A leg exoskeleton holds the left calf in a cuff, and this is its soft lining. It spreads the pull of a lace, up to 60 N, over a calf in fire trousers, an oval about 140 mm wide and 110 deep that tapers downward.

Datum: the shank tube's line at knee height; x outward, y back, z up. The cuff's middle is at z −142.

- Strut: inner face at x −19, from about y −12 to 28.
- Rear wing: a flat through (−72, 88), facing back. The pad begins under it, and its outer side must stay 4.8 inside that flat, for a strap.
- Front wing: a flat through (−46, −49), which faces inward and back. The wing's 2.5 thickness lies on the leg's side of it.
- A cloth cover, 0.5 thick, is glued over the outside, and tape is sewn round the edge.

The girth must close by 35 mm without a gap. It gets soaked and washed. 100 a year.

A calf tapers, so a straight band would gape at one rim. I cut the pad flat from 5 mm closed-cell foam sheet, which doesn't soak up water, as a curved strip and roll it up. Six wedges, each 14 mm long on the middle line, turn the flat strip by 25 degrees in all; between them it bends in rolls of 33 to 71 mm radius. The result is a cone that follows the oval. Die cutting suits a flat blank, and no mould is needed.

The band is about 485 long, with the 10 mm that each rounded end adds. It starts under the rear wing with a straight run, where the strap lies flat, then passes the inner side, the front and the strut. Its free end laps inside its beginning by about 50 mm. Tightening only lets the lap grow, so no gap opens.

The height varies from 94 at the start to 122 beside the strut, the hardest neighbour. The ends have 10 mm corners, so that the binding tape goes round without a pleat.

The part in CadQuery (millimetres):

```python
"""Calf pad left."""

import math
from itertools import pairwise
import cadquery as cq

FOAM_T, CLOTH_T, PAD_CORNER, PAD_START, PAD_WEDGE, PAD_STEP = 5, 0.5, 10, -12, 14, 8
PAD_THICK = FOAM_T + CLOTH_T
FOAM = (FOAM_T, -CLOTH_T / 2)
PAD_RUN, PAD_FIRST = 39, (57, 68)  # under the strap: straight as far as this, then one roll's radius and degrees
CALF_PAD = (((8, 34, 55), (2, 71, 51), (3, 59, 51), (6, 46, 38), (4, 33, 59), (2, 49, 38)), 18, ((0, -47, 47), (0.25, -56, 45), (0.5, -65, 48), (0.75, -63, 59), (1, -48, 55)))
WING_T = 2.5


def leaning(origin, facing, up):
    """A wing's flat: x runs along it to the tip, y up it, and z is its normal."""
    up, facing = cq.Vector(*up).normalized(), cq.Vector(*facing)
    along = up.cross(facing).normalized()
    return cq.Plane(origin=origin, xDir=along, normal=along.cross(up))


CALF_REAR = leaning((-72, 88, -142), (0.05, 1, 0), (-0.1, 0.11, 1))
STRAP_T = 1


def between(rows, z):
    """The row at z, on curves that pass through the given rows and never overshoot them."""
    rates = [[(v - u) / (b[0] - a[0]) for u, v in zip(a, b)] for a, b in pairwise(rows)]
    slopes = [rates[0], *([2 * p * q / (p + q) if p * q > 0 else 0 for p, q in zip(a, b)] for a, b in pairwise(rates)), rates[-1]]
    k = max(j for j in range(len(rows) - 1) if rows[j][0] <= z)
    h = rows[k + 1][0] - rows[k][0]
    t = (z - rows[k][0]) / h
    return [(1 + 2 * t) * (1 - t) ** 2 * a + t * (1 - t) ** 2 * h * p + t * t * (3 - 2 * t) * b + t * t * (t - 1) * h * q
            for a, b, p, q in zip(rows[k], rows[k + 1], slopes[k], slopes[k + 1])]


STRAP_BACK = -WING_T - STRAP_T / 2 - 0.3
STRAP_UNDER = STRAP_BACK - STRAP_T - 0.05


def shift(x, y, z):
    return cq.Location(cq.Vector(x, y, z))


def turned(axis, degrees):
    return cq.Location(cq.Vector(0, 0, 0), cq.Vector(*axis), degrees)


def pad_runs(pad, rear, out=0):
    """A pad's flats and rolls, so far outside its middle. Each is a row of stations: the place on the leg
    (x along the band, y up, z outward), and the lower and upper rim."""
    rolls, free, rims = pad

    def straight(length):
        count = max(2, round(length / PAD_STEP))
        return [(length / count, shift(length / count, 0, 0))] * count

    stretches = [straight(PAD_RUN - PAD_START)]
    for fan, radius, degrees in ((None, *PAD_FIRST), *rolls):
        if fan is not None:
            half, turn = shift(PAD_WEDGE / 2, 0, 0), turned((0, 0, 1), -fan / 2)
            stretches.append([(PAD_WEDGE / 2, move) for move in (half * turn, turn * half)])
        count = round(radius * math.radians(degrees) / PAD_STEP)
        roll = shift(0, 0, -radius) * turned((0, 1, 0), degrees / count) * shift(0, 0, radius)
        stretches.append([(radius * math.radians(degrees / count), roll)] * count)
    stretches.append(straight(free))
    girth, along, runs = sum(length for steps in stretches for length, _ in steps), 0, []
    place = cq.Location(rear) * shift(PAD_START, 0, STRAP_UNDER - (STRAP_T + PAD_THICK) / 2)
    for steps in stretches:
        runs.append([])
        for length, on_leg in [(0, shift(0, 0, 0)), *steps]:
            along, place = along + length, place * on_leg
            runs[-1].append((place * shift(0, 0, out), *between(rims, along / girth)[1:]))
    return runs


def pad_end(low, high, thickness):
    """A rounded end, with x out of the band."""
    bend = PAD_CORNER * math.sqrt(0.5)
    return (
        cq.Workplane("XY", origin=(0, 0, -thickness / 2))
        .moveTo(0, low)
        .lineTo(0, high)
        .threePointArc((bend, high - PAD_CORNER + bend), (PAD_CORNER, high - PAD_CORNER))
        .lineTo(PAD_CORNER, low + PAD_CORNER)
        .threePointArc((bend, low + PAD_CORNER - bend), (0, low))
        .close()
        .extrude(thickness)
        .val()
    )


def cuff_layer(pad, rear, thickness, out):
    runs = pad_runs(pad, rear, out)
    pieces = []
    for run in runs:
        sections = [
            cq.Workplane("YZ").center((low + high) / 2, 0).rect(high - low, thickness).val().moved(place)
            for place, low, high in run
        ]
        pieces.append(cq.Solid.makeLoft(sections))

    first, *first_rims = runs[0][0]
    last, *last_rims = runs[-1][-1]
    pieces.append(pad_end(*first_rims, thickness).moved(first * turned((0, 1, 0), 180)))
    pieces.append(pad_end(*last_rims, thickness).moved(last))

    layer = cq.Workplane(obj=pieces[0])
    for piece in pieces[1:]:
        layer = layer.union(piece)
    return layer


result = cuff_layer(CALF_PAD, CALF_REAR, *FOAM)
```
